- Ties together the inlet ends of 38 blades in a blower wheel, 315 mm in outside diameter, running at 1,420 rpm.
- Fixed inlet tube: 259 mm outside diameter, reaching through the ring. It can sit up to 1 mm off centre and must never touch. Air leaking back through this gap is lost, so it should stay small.
- Blades: equally spaced, inner edges at 140 mm radius. Each ends in a 4 mm long tab, 7.5 mm wide and 1.2 mm thick, curved to fill 1.8 mm of depth, centred at about 150 mm radius and 30° from radial.
- Tabs are fixed from the inlet side.
- Each blade pulls outward on the ring with 27 N.
- Damp air; 400 a year.

Bore size is the main choice. At 267 mm it leaves 4 mm round the inlet tube, and still 3 mm when the tube is 1 mm off centre. The leak area is about π × 263 × 4 = 3,300 mm², some 6% of the inlet, so I don't open it further.

The ring is 2 mm mild steel, since it only ties the blades and each pulls with 27 N. The 4 mm tabs then stand 2 mm through it, enough to weld from the inlet side. Bare mild steel would rust in the damp air, so the ring is painted with the rest of the wheel after welding.

There are 38 slots, 9.2 × 2 mm. The width gives the curved tabs 0.1 mm on each side, so they centre the ring without any other locating feature. The slots stop 3 mm short of the 315 mm rim and nearly 13 mm from the bore. Being flat, the ring is laser cut complete, slots included, and all slots share one pitch.

CAD program (CadQuery, mm):

```python
"""Front ring."""

from math import cos, radians, sin, sqrt
import cadquery as cq

SHEET = 2
INLET_D = 255
WHEEL_D = 315
BLADES, BLADE_PHASE = 38, 8
BLADE_T = 1.2
BLADE_R, BLADE_ARC = 12, 98
BLADE_CENTRE = cq.Vector(sin(radians(BLADE_ARC / 2)), cos(radians(BLADE_ARC / 2))) * (BLADE_R + BLADE_T / 2)
BLADE_LEAN = 30
BLADE_ROOT_R = 140
TAB_W = 7.5
SLOT_L, SLOT_W = 9.2, 2
SLOT_AT = BLADE_CENTRE - cq.Vector(0, (BLADE_R + BLADE_T + sqrt(BLADE_R ** 2 - (TAB_W / 2) ** 2)) / 2)
RING_BORE = INLET_D + 2 * SHEET + 8


def blade_slots():
    slot = (
        cq.Workplane("XY")
        .center(SLOT_AT.x, SLOT_AT.y)
        .slot2D(SLOT_L, SLOT_W)
        .extrude(SHEET)
        .rotate((0, 0, 0), (0, 0, 1), BLADE_LEAN)
        .val()
    )
    return (
        cq.Workplane("XY")
        .polarArray(BLADE_ROOT_R, BLADE_PHASE, 360, BLADES)
        .eachpoint(lambda loc: slot.moved(loc))
    )


# Ties the blades' front ends
front = (
    cq.Workplane("XY")
    .circle(WHEEL_D / 2)
    .circle(RING_BORE / 2)
    .extrude(SHEET)
    .cut(blade_slots())
)

result = front
```
